A hollow shaft in a robot's forearm is driven at its rear end by a spur wheel, which is to be designed. Distances start at the shaft's rear end.

- The shaft measures 34.99 mm outside. For its first 16 mm it is bored to 26 mm for a needle bearing. Its keyseat is 10 mm wide and 3.7 mm deep, for a low key 6 mm high, between 17 and 42 mm.
- Retaining rings on the shaft bear at 4 mm and at 45.5 mm, facing each other.
- The pinion has 37 teeth of module 2, lies between 7 and 23 mm, and stands 91 mm from the shaft's axis.
- From 34 mm on, the wheel sits inside a neighbour's 57 mm bore, which turns at another speed.
- Peak torque is 34 N m, either way, at up to 2,740 rpm in grease.
- It must come off for service. Yearly quantity: 400.

The pinion's place and the keyseat's place don't coincide: the teeth belong near the shaft's end, where the needle bearing leaves only 4.5 mm of shaft wall, and the key sits further in. So the wheel gets a lopsided hub, 3 mm long behind the teeth and 22.5 mm in front. With the teeth it fills the 41.5 mm between the rings, which then locate the wheel both ways.

The hub is 48 mm across. That leaves 4.1 mm over the keyway and 4.5 mm to the neighbour's bore. The bore is 34.96 mm, a shrink fit of 0.03 mm that takes the play out of the key.

Ninety-one teeth in all leave 54 here, on a 16 mm face. The blank is 16MnCr5, with bore and rim turned in one holding, then hobbed and case-hardened. Hardening can shift the bore by as much as the whole 0.03 mm of the fit, so it is left 0.3 mm small and ground to size last, with the wheel held on its teeth. Two M6 puller threads at 42 mm radius draw it off.

The model, in CadQuery:

```python
"""Bend wheel. It turns about Z, and the shaft's rear end is at z = 194."""

import math
import cadquery as cq

PRESS = 0.03
FLOAT = 0.01  # play of a bearing's ring that slides
CHAMFER = 0.5
BACKLASH = 0.05  # off each tooth
KEY_WIDTH, KEY_IN_HUB = 10, 2.4  # DIN 6885
B_TUBE = 35
W_MODULE, W_TEETH = 2, 54
WHEEL_X = (201, 217)
WHEEL_D = W_MODULE * (W_TEETH + 2)
NESTED_BEARING_X = 241
B_TUBE_X = 194
END_FLOAT = 1.5
HUB_D = 48
PULLER_D, PULLER_RADIUS = 6, 42


def polar(radius, angle):
    return radius * math.cos(math.radians(angle)), radius * math.sin(math.radians(angle))


def tooth_half_angle(module, teeth, radius):
    """Half the angle that a 20 degree involute tooth covers at a radius."""
    pitch = module * teeth / 2
    base = pitch * math.cos(math.radians(20))
    involute = lambda r: math.tan(a := math.acos(min(1, base / r))) - a
    return math.degrees((math.pi * module / 2 - BACKLASH) / (2 * pitch) + involute(pitch) - involute(radius))


def gear_outline(workplane, module, teeth):
    """A spur gear with a tooth on +X."""
    pitch = module * teeth / 2
    tip, root = pitch + module, pitch - 1.25 * module
    middle = root + 0.45 * (tip - root)
    at = lambda k, r, side: polar(r, 360 * k / teeth + side * tooth_half_angle(module, teeth, r))
    outline = workplane.moveTo(*at(0, root, -1))
    for k in range(teeth):
        outline = (
            outline.threePointArc(at(k, middle, -1), at(k, tip, -1))
            .lineTo(*at(k, tip, 1))
            .threePointArc(at(k, middle, 1), at(k, root, 1))
        )
        if k < teeth - 1:
            outline = outline.lineTo(*at(k + 1, root, -1))
    return outline.close()


start, end = B_TUBE_X + 4, NESTED_BEARING_X - END_FLOAT
z0, z1 = WHEEL_X
width = z1 - z0
bore = B_TUBE - FLOAT - PRESS
hub_r, wheel_r, bore_r = HUB_D / 2, WHEEL_D / 2, bore / 2

# The turned blank
wheel = (
    cq.Workplane("XZ")
    .polyline([
        (hub_r - CHAMFER, start),
        (hub_r, start + CHAMFER),
        (hub_r, z0),
        (wheel_r - CHAMFER, z0),
        (wheel_r, z0 + CHAMFER),
        (wheel_r, z1 - CHAMFER),
        (wheel_r - CHAMFER, z1),
        (hub_r, z1),
        (hub_r, end - CHAMFER),
        (hub_r - CHAMFER, end),
        (bore_r + CHAMFER, end),
        (bore_r, end - CHAMFER),
        (bore_r, start + CHAMFER),
        (bore_r + CHAMFER, start),
    ])
    .close()
    .revolve(360, (0, 0, 0), (0, 1, 0))
)

# The gaps between the teeth
rim = cq.Workplane("XY", origin=(0, 0, z0)).circle(W_MODULE * (W_TEETH / 2 + 3))
wheel = wheel.cut(gear_outline(rim, W_MODULE * 1.0005, W_TEETH).extrude(width))

# Keyway
keyway = cq.Workplane("XY", origin=(0, 0, start)).box(
    bore_r + KEY_IN_HUB, KEY_WIDTH, end - start, centered=(False, True, False)
)
wheel = wheel.cut(keyway)

# Puller threads
puller_threads = (
    cq.Workplane("XY", origin=(0, 0, z0))
    .pushPoints([(0, PULLER_RADIUS), (0, -PULLER_RADIUS)])
    .circle(PULLER_D / 2)
    .extrude(width)
)
result = wheel.cut(puller_threads)
```
